- Outer door of an electron microscope's specimen airlock, opened by hand. It also carries the transfer rod. 80 a year.
- Datum: the rod's axis on the lock's end face; x toward the free edge, y up, z outward (mm).
- Lock end: x −66 to 86, y ±34. Its O-ring lies in a groove from x −55 to 75, y ±17 (inner edge), 3.25 wide.
- Hinge: upright Ø6 pin at x −76, z 6, in ears 48 apart. Swing 90°, stopped by the lock's flank at x −66.
- Rod: Ø7.95, bare 17-4PH stainless steel, slides 278, tight to vacuum. A Ø7.95 guide rod, fixed with retaining compound at y 26, reaches z 312. Their slider stops at z 24.
- Latch: a hook pulls a Ø4 pin at x 50, z 6, between y 35.6 and 39.6.
- Switch: the shut door holds in a Ø8 button at x −20, y −39, z 0.
- Air load: 440 N (0.1 N/mm² × 130 × 34).

The door must seal, swing and guide a rod, so all three functions are milled into one piece of 304L plate. It needs no coating in vacuum.

- **Plate, 150 × 68 × 12 mm.** Its flat face covers the O-ring. Air bends it to only 0.6 MPa (0.1 × 34²/8 over 12²/6). The thickness serves the latch pin's Ø4 hole in the top edge, which keeps 4 mm of metal on each side.
- **Boss, 12 mm high.** It lengthens the rod's guide to 24 mm, three diameters, and its face stops the slider. A Ø11.2 groove in the bore squeezes a 2 mm O-ring by about 19%. If the bare stainless rod slid on a stainless bore, the two could gall, and a scored rod then cuts the O-ring. So the bore is Ø10 and takes two bushes of CuSn12 bronze, 4.7 and 16.7 mm long, one on each side of the groove. They are pressed in flush with the door's faces, reamed together to Ø8 and deburred before the O-ring goes in. The O-ring seals between the rod and the groove's steel floor, so no air gets past it round the bushes.
- **Guide rod's hole.** It is 19 mm deep, over two diameters, to hold the rod's 288 mm overhang square. The rod must be set square while its retaining compound cures, as the 0.05 mm of play lets its end lean 0.8 mm.
- **Hinge leaf.** 47.8 mm wide, it fits between the ears with a 6.05 mm bore. Its heel lands on the lock's flank at 90°.
- **Tongue.** 16 mm wide, it reaches 12 mm below the plate to cover the switch button.

The part in CadQuery (millimetres):

```python
"""Airlock door."""

import cadquery as cq

GROOVE_WIDTH = 1.3
DOWEL_D = 4
DOWEL_L = 12
TRANSFER_ROD = 8
ROD_BUSH_D = 10
GUIDE_RISE = 26
BAY_W = 20
TRANSFER_SEAT = 19
AIRLOCK_DOOR_T = 12
AIRLOCK_BOSS_L = 12
HOOK_PIN_OUT = 6
AIRLOCK_W = 132
AIRLOCK_H = 68
HINGE_OUT = 10
HINGE_EAR = 10
TONGUE_X = -20
TONGUE_W = 16
TONGUE_L = 12


def shaft_groove(d, cord, z):
    """The groove of an O-ring that seals on a shaft."""
    width = GROOVE_WIDTH * cord
    return cq.Workplane("XY", origin=(0, 0, z - width / 2)).circle(d / 2 + 0.8 * cord).extrude(width)


x, z, ear = -AIRLOCK_W / 2 - HINGE_OUT, AIRLOCK_DOOR_T / 2, AIRLOCK_H / 2 - HINGE_EAR - 0.1
top = AIRLOCK_DOOR_T + AIRLOCK_BOSS_L

plate = (
    cq.Workplane("XY", origin=(BAY_W / 2, 0, 0))
    .rect(AIRLOCK_W + BAY_W - 2, AIRLOCK_H)
    .extrude(AIRLOCK_DOOR_T)
    .edges("|Z")
    .fillet(2)
)

# the tongue presses the door's switch
half = [
    (TONGUE_W / 2 + 10, 0),
    (TONGUE_W / 2 + 10, -AIRLOCK_H / 2),
    (TONGUE_W / 2, -AIRLOCK_H / 2),
    (TONGUE_W / 2, -AIRLOCK_H / 2 - TONGUE_L),
]
tongue = (
    cq.Workplane("XY", origin=(TONGUE_X, 0, 0))
    .polyline([(-u, v) for u, v in half[::-1]] + half)
    .close()
    .extrude(AIRLOCK_DOOR_T)
)
tongue = tongue.edges("|Z").edges("<Y").fillet(2)
tongue = (
    tongue.edges("|Z")
    .edges(
        cq.selectors.BoxSelector(
            (TONGUE_X - TONGUE_W / 2 - 1, -AIRLOCK_H / 2 - 1, -1),
            (TONGUE_X + TONGUE_W / 2 + 1, -AIRLOCK_H / 2 + 1, AIRLOCK_DOOR_T + 1),
        )
    )
    .fillet(8)
)

guide_boss = (
    cq.Workplane("XY", origin=(0, (GUIDE_RISE - 4.5) / 2, AIRLOCK_DOOR_T))
    .rect(24, GUIDE_RISE + 19.5)
    .extrude(AIRLOCK_BOSS_L)
    .edges("|Z")
    .fillet(9)
)

# its heel is the stop
hinge = (
    cq.Workplane("XZ")
    .polyline([
        (x + 14, 0),
        (x + 4, 0),
        (x, z - HINGE_OUT),
        (x - 16, z - HINGE_OUT),
        (x - 16, AIRLOCK_DOOR_T),
        (x + 14, AIRLOCK_DOOR_T),
    ])
    .close()
    .extrude(ear, both=True)
)

hinge_bore = cq.Workplane("XZ", origin=(x, 0, z)).circle(6.05 / 2).extrude(ear, both=True)
# for two bronze bushes, which leave the O-ring's groove free between them
rod_bore = cq.Workplane("XY").circle(ROD_BUSH_D / 2).extrude(top)
guide_seat = (
    cq.Workplane("XY", origin=(0, GUIDE_RISE, top - TRANSFER_SEAT))
    .circle(TRANSFER_ROD / 2)
    .extrude(TRANSFER_SEAT)
)
hook_pin = (
    cq.Workplane("XZ", origin=(50, AIRLOCK_H / 2, z))
    .circle(DOWEL_D / 2)
    .extrude(DOWEL_L - HOOK_PIN_OUT + 1)
)

door = (
    plate.union(tongue)
    .union(guide_boss)
    .union(hinge)
    .cut(hinge_bore)
    .cut(rod_bore)
    .cut(shaft_groove(TRANSFER_ROD, 2, 6))
    .cut(guide_seat)
    .cut(hook_pin)
)

result = door
```
